A small indoor aircraft holds its height by air pressure. The sensor sits on the top face of its circuit board, under a closed cover, and gusts from the propellers upset the reading.

- Position: the sensor's middle is at (-16, 5) mm from the point midway between the board's two screws. Its port is in its top face.
- Free area: 5.8 mm square round that point. Solder joints and the board's edge lie beyond.
- Height: at least 5 mm is free above the board.
- The part must calm quick gusts but let slow pressure changes through, and must not block the port.
- It carries no load beyond its own weight, and must stay on in knocks and falls.
- Dry rooms. 100,000 a year.

Open-cell foam does this job directly: air creeps through it, so slow changes arrive and gusts are damped. Closed-cell foam would seal the port.

The piece is 5 mm square and 3 mm thick. That covers the sensor in the middle of the free area and leaves a border that can rest on the board, with 0.4 mm to spare on every side. The corners are rounded to 1 mm, which also keeps them away from the board's edge. Glue goes on the corners only, so none reaches the port.

The shape is a plain outline in sheet, so it is cut on a steel-rule die. That costs little in tooling and needs no second operation.

The model, in CadQuery:

```python
"""Barometer foam. The origin is the middle of its underside: over the sensor's middle, at the board's top face."""

import cadquery as cq

BARO_FOAM = (5, 5, 3)
FOAM_CORNER = 1


def foam(length, width, thickness):
    return (
        cq.Workplane("XY")
        .rect(length, width)
        .extrude(thickness)
        .edges("|Z")
        .fillet(FOAM_CORNER)
    )


result = foam(*BARO_FOAM)
```
